This part shuts off a wet vacuum's suction when its tank has filled. Measure from the floor of the cage that it stands in.
- Cage: inner radius 52 mm at the floor, 53.5 mm at the top. The floor has a 40 mm hole in its middle.
- Seat: a flat rubber ring with a 76 mm hole, its underside 162.5 mm above the floor.
- It rises with the water and must close the seat while the water is still 30 mm or more below it.
- Travel of 30 to 70 mm, so that it stays out of the airflow until needed.
- Vacuum of 24 kPa then holds it on the seat. It must drop when the motors stop.
- Dirty water, grit, foam.
- 20,000 a year.

A hollow body with thin walls suits blow moulding, and HDPE blows well and is lighter than water. The neck is simply trimmed and left open downward. The float traps air like a diving bell, so its neck needs no plug or weld. One weld remains: the pinch-off across the top, where the mould closes the parison. A leak there would let the air out, and the float would lie awash and shut only once the water had reached the seat. So every float must pass a leak test with air through its neck.

It is 99 mm across and 120 mm high, with 3 mm walls, and weighs about 115 g. It should float with about 24 mm under water and travels 52 mm, so it closes with the water some 87 mm below the seat.

The top is a 30° cone. It centres itself in the 76 mm hole, so the cage can leave 3.5 to 4 mm of play at the shoulder for grit. Below the shoulder the body narrows.

On the seat, suction holds it with π × 0.038² × 24,000 = 109 N. Even a flat 3 mm top would see only 5 MPa. Once the motors stop, its weight opens the seat.

The part in CadQuery (millimetres):

```python
"""Float."""

from math import radians, tan
import cadquery as cq

float_r, float_h, float_top, float_neck, float_wall, float_slope = 49.5, 104, 120, 30, 3, tan(radians(30))


def outline(*points, radii=()):
    """A polygon; radii round its first corners."""
    face = cq.Face.makeFromWires(cq.Wire.makePolygon([cq.Vector(*point) for point in points], close=True))
    for corner, radius in zip(points, radii):
        if radius:
            vertex = min(face.Vertices(), key=lambda v: (v.Center() - cq.Vector(*corner)).Length)
            face = face.fillet2D(radius, [vertex])
    return face.outerWire()


def float_body(t=0):
    """The float stands on its open neck and traps air like a diving bell. Only its shoulder runs near the cage; its cone centres it in the seat."""
    # the low and axis sides start t outside, so the inset profile ends on the base and the axis
    profile = outline((float_neck, 8), (float_r - 3, 14), (float_r, float_h), (float_r - (float_top - float_h) / float_slope, float_top), (-t, float_top), (-t, -t), (float_neck, -t), radii=(3, 8, 6, 30))
    if t:
        profile = profile.offset2D(-t)[0]
    return (
        cq.Workplane("XZ")
        .placeSketch(cq.Sketch().face(profile))
        .revolve(360, (0, 0, 0), (0, 1, 0))
    )


result = float_body().cut(float_body(float_wall))
```
